We need the rotating post that joins a robot's 0.26 kg head to its torso, and shows as a bright band at the neck. Datum: lower face of the neck bearing, on the axis, z up, mm.

- Bearing: 20 × 27 × 4; inner ring 22.6 outside.
- Drive gear, below: its hub has a 20.05 bore and presses on the bearing's inner ring at z 0. Its web, with top at z −4, has three 2.2 holes on an 8 radius.
- Fixed sleeve: 25.4 bore up to z 13.6. A 2 deep notch in its top, 4 wide on a 14.2 radius, has end centres 44° either side of the back. It must end the turn at 48°.
- Head yoke: 31 diameter seat at z 20, 2.3 holes at (±5, ±12), 11.8 spigot 2 deep.
- A 2.6 harness runs up the axis and twists ±45°.

Laid flat, the head puts 0.2 N m on the post. The servo can press 12 N on the stop. Yearly need: 40.

Everything here is round about one axis and one diameter must fit a bearing, so I turn the post from 6061-T6 bar, then plate it with nickel for the visible band. The journal and the M2 threads are masked for this: 0.01 mm of nickel would make the journal 0.02 mm too thick for the bearing.

The 20 mm journal ends at z −3.8, 0.2 mm short of the gear's web. The gear screws therefore clamp the bearing's inner ring, not the post's end. Above the ring a 22.4 mm shoulder touches only that ring and clears the sleeve.

The bore is 12 mm, which leaves the harness free to twist and takes the yoke's spigot. It also leaves a 4 mm wall for the three M2 threads at the foot. Bending is no concern: 0.2 N m on this tube gives about 0.3 MPa.

The 33.6 mm band and the 31 mm seat above it give 6.1 mm of thread for the four yoke screws. Under the band, a blind hole takes a 2 mm stop pin. In the 4 mm notch that pin ends the turn at 48°.

CAD program (CadQuery, mm):

```python
"""Neck post. Its z is counted from the floor under the robot, so the brief's datum lies at z 154; the back is +y."""

import cadquery as cq

SIDES = (1, -1)  # left, right
GEAR_W = 4
BAND_D, BAND_FOOT, BAND_TOP = 33.6, 167.9, 170.7
NECK_BEARING_Z = 154
NECK_BEARING = (20, 27, 4)  # 6704: bore, outside, width
NECK_BORE, NECK_SHOULDER_D, NECK_TOP_D, NECK_TOP = 12, 22.4, 31, 174
PAN_GEAR_Z = 146
PAN_SCREW_R = 8
YOKE_SCREWS = [(s * 5, t * 12) for s in SIDES for t in SIDES]
PAN_STOP_R = 14.2
PAN_PIN_D = 2
PAN_PIN_SUNK = 2.4

NECK_FOOT = PAN_GEAR_Z + GEAR_W + 0.2
NECK_OUTSIDE = [
    (NECK_BEARING[0] / 2 - 0.4, NECK_FOOT), (NECK_BEARING[0] / 2, NECK_FOOT + 0.4), (NECK_BEARING[0] / 2, NECK_BEARING_Z + NECK_BEARING[2]),
    (NECK_SHOULDER_D / 2, NECK_BEARING_Z + NECK_BEARING[2]), (NECK_SHOULDER_D / 2, BAND_FOOT),
    (BAND_D / 2 - 0.3, BAND_FOOT), (BAND_D / 2, BAND_FOOT + 0.3), (BAND_D / 2, BAND_TOP - 0.3), (BAND_D / 2 - 0.3, BAND_TOP),
    (NECK_TOP_D / 2, BAND_TOP), (NECK_TOP_D / 2, NECK_TOP - 0.3), (NECK_TOP_D / 2 - 0.3, NECK_TOP),
]
NECK_THREAD_L = 6.5

post = (
    cq.Workplane("XZ")
    .polyline(NECK_OUTSIDE + [(NECK_BORE / 2, NECK_TOP), (NECK_BORE / 2, NECK_FOOT)])
    .close()
    .revolve(360, (0, 0), (0, 1))
)

pan_screws = (
    cq.Workplane("XY", origin=(0, 0, NECK_FOOT))
    .polarArray(PAN_SCREW_R, 90, 360, 3)
    .circle(2 / 2)  # M2
    .extrude(NECK_THREAD_L)
)
yoke_screws = (
    cq.Workplane("XY", origin=(0, 0, BAND_FOOT))
    .pushPoints(YOKE_SCREWS)
    .circle(2 / 2)  # M2
    .extrude(NECK_TOP - BAND_FOOT)
)
pan_pin = (
    cq.Workplane("XY", origin=(0, 0, BAND_FOOT))
    .center(0, PAN_STOP_R)
    .circle(PAN_PIN_D / 2)
    .extrude(PAN_PIN_SUNK)
)

result = post.cut(pan_screws).cut(yoke_screws).cut(pan_pin)
```
